A servomotor shaft, 2,000 a year. Positions are from the mounting face, positive into the motor.

Outside: a pulley on 32 k6 x 58 mm with a 10 x 8 x 45 key centred at -30 mm and an M12 centre thread. The belt pulls 2,000 N at -29 mm; peak torque is 148 N m, top speed 3,000 rpm.

Inside, in order: a 35 mm lip seal between 1.3 and 11.3 mm; a bearing, 35 mm bore, from 17 to 38 mm, fitted from the front; a balancing disc from 50 to 55 mm; a sheet-steel core from 55 to 215 mm, 42 mm bore, with tabs 5.96 mm wide reaching in to 19 mm radius; a second disc to 220 mm; a bearing, 25 mm bore, from 232 to 247 mm, held by a 25 x 1.2 circlip.

At 251 mm an encoder's 1:10 taper, 9.25 mm at the mouth, goes 10 mm in, drawn by an M5 screw reaching 23 mm in.

C45 bar is strong enough, and the seal's track can be induction hardened. It is turned, milled and ground between centres.

Diameters rise from both ends to a 45 mm collar between 38 and 50 mm. The front bearing stops on one side of it and the first disc on the other. The seal's track is 34.9 mm, so the bearing slides freely over it to its own 35.01 mm seat.

The weakest place for torque is the pulley keyway, where a 27 mm circle remains: 16 × 148,000 / (π × 27³) = 38 N/mm², or about 40 with the centre hole. The belt adds 27 N/mm² of bending at the front bearing.

The core seat is 42.04 mm, a light press. Its 6 mm keyway is 2.5 mm deep, leaves 0.5 mm under the tabs and runs out at the rear, so sheets can be threaded on. A 31 mm neck gives the rear bearing its shoulder. The circlip's groove leaves the clip 0.05 mm of play, so it always enters.

The model, in build123d:

```python
"""Shaft."""

import math
from build123d import *

STACK_Z, STACK_L = 55, 160
STACK_END = STACK_Z + STACK_L
LEAD_IN = 0.6
FRONT_BEARING, FRONT_BEARING_Z = (35, 80, 21), 17  # 6307, floating
REAR_BEARING, REAR_BEARING_Z = (25, 52, 15), 232  # 6205, located
FRONT_BEARING_END = FRONT_BEARING_Z + FRONT_BEARING[2]
REAR_BEARING_END = REAR_BEARING_Z + REAR_BEARING[2]
SEAT_FIT = 0.01
SHAFT_CLIP_GROOVE, SHAFT_CLIP_SLOT, SHAFT_CLIP_T = 23.9, 1.3, 1.2  # DIN 471 25 x 1.2
CLIP_PLAY = 0.05  # so that the clip always enters; a wave spring in front of the front bearing pushes the shaft to the rear and takes it up
SHAFT_CLIP_Z = REAR_BEARING_END + CLIP_PLAY + SHAFT_CLIP_T - SHAFT_CLIP_SLOT
TRACK_D, TRACK_END = 34.9, 14  # the lip's track, 35 h11: the bearing passes over it without touching
END_D, END_L, END_CHAMFER = 32, 58, 1
KEY_W, KEY_H, KEY_L, KEY_DEPTH, KEY_Z = 10, 8, 45, 5, -30
KEYWAY_W = KEY_W - 0.03  # P9
CENTRE_THREAD, CENTRE_DRILL, CENTRE_TAPPED, CENTRE_DEPTH = 12, 10.2, 28, 37
CENTRE_BORE, CENTRE_BORE_DEPTH, CENTRE_CONE = 13, 9.5, 18
COLLAR_D, CORE_D, NECK_D, SHAFT_END = 45, 42, 31, 251
CORE_KEY_W, CORE_KEY_DEPTH = 6, 2.5
TAPER_D, TAPER_L, TAPER = 9.25, 12, 0.1  # encoder's taper 1:10, drawn in by its screw
DRAW_THREAD, DRAW_DRILL, DRAW_TAPPED, DRAW_DEPTH = 5, 4.2, 26, 30
CORE_FIT = 0.04
DISC_T = 5
CORE_END = STACK_END + DISC_T + 2
DOWN = (Align.CENTER, Align.CENTER, Align.MAX)


def outline(points, plane=Plane.XZ):
    """A polygon; a third number rounds that corner. On Plane.XZ it is half a section, as (radius, z)."""
    with BuildSketch(plane) as figure:
        Polygon(*[p[:2] for p in points], align=None)
        for p in points:
            if len(p) > 2:
                fillet(figure.vertices().sort_by_distance((p[0], p[1], 0))[0], p[2])
    return figure.sketch


def tapped(d, length, core, depth):
    """A blind tapped hole, from the origin toward -z."""
    with BuildPart() as hole:
        revolve(outline([(0, 0), (d / 2, 0), (d / 2, -length), (core / 2, -length), (core / 2, -depth), (0, -depth - 0.3 * core)]), Axis.Z)
    return hole.part


def shaft_steps():
    """Diameter, front end and rear end of each step of the shaft."""
    return [(END_D + SEAT_FIT, -END_L, 0), (TRACK_D, 0, TRACK_END), (FRONT_BEARING[0] + SEAT_FIT, TRACK_END, FRONT_BEARING_END), (COLLAR_D, FRONT_BEARING_END, STACK_Z - DISC_T),
            (CORE_D + CORE_FIT, STACK_Z - DISC_T, CORE_END), (NECK_D, CORE_END, REAR_BEARING_Z), (REAR_BEARING[0] + SEAT_FIT, REAR_BEARING_Z, SHAFT_END)]


steps, clip = shaft_steps(), SHAFT_CLIP_Z
cone = (CENTRE_CONE - CENTRE_BORE) / 2 / math.tan(math.radians(30))
with BuildPart() as shaft:
    revolve(outline([(0, -END_L), *[(d / 2, z) for d, *ends in steps for z in ends], (0, SHAFT_END)]), Axis.Z)
    end, track, _, collar, core, neck, rear = steps
    rims = shaft.edges().filter_by(GeomType.CIRCLE)
    rim = lambda d, z: rims.filter_by(lambda e: abs(e.radius - d / 2) < 0.001 and abs(e.arc_center.Z - z) < 0.001)
    chamfer(rim(*end[:2]) + rim(*core[::2]), END_CHAMFER)
    chamfer([e for d, z in (track[:2], collar[:2], neck[::2], rear[::2]) for e in rim(d, z)], LEAD_IN)
    revolve(outline([(SHAFT_CLIP_GROOVE / 2, clip), (NECK_D, clip), (NECK_D, clip + SHAFT_CLIP_SLOT), (SHAFT_CLIP_GROOVE / 2, clip + SHAFT_CLIP_SLOT)]), Axis.Z, mode=Mode.SUBTRACT)
    revolve(outline([(0, -END_L), (CENTRE_CONE / 2, -END_L), (CENTRE_BORE / 2, cone - END_L), (CENTRE_BORE / 2, CENTRE_BORE_DEPTH - END_L), (0, CENTRE_BORE_DEPTH - END_L)]), Axis.Z, mode=Mode.SUBTRACT)
    with Locations(Location((0, 0, -END_L), (180, 0, 0))):
        add(tapped(CENTRE_THREAD, CENTRE_TAPPED, CENTRE_DRILL, CENTRE_DEPTH), mode=Mode.SUBTRACT)
    with Locations((0, 0, SHAFT_END)):
        Cone((TAPER_D - TAPER * TAPER_L) / 2, TAPER_D / 2, TAPER_L, align=DOWN, mode=Mode.SUBTRACT)
        add(tapped(DRAW_THREAD, DRAW_TAPPED, DRAW_DRILL, DRAW_DEPTH), mode=Mode.SUBTRACT)
    with BuildSketch(Plane((0, END_D / 2 - KEY_DEPTH, KEY_Z), (0, 0, 1), (0, 1, 0))):
        SlotCenterToCenter(KEY_L - KEY_W, KEYWAY_W)
    extrude(amount=KEY_H, mode=Mode.SUBTRACT)
    with BuildSketch(Plane((0, CORE_D / 2 - CORE_KEY_DEPTH, (STACK_Z + CORE_END) / 2), (0, 0, 1), (0, 1, 0))):
        SlotCenterToCenter(CORE_END - STACK_Z, CORE_KEY_W)
    extrude(amount=KEY_H, mode=Mode.SUBTRACT)

result = shaft.part
```
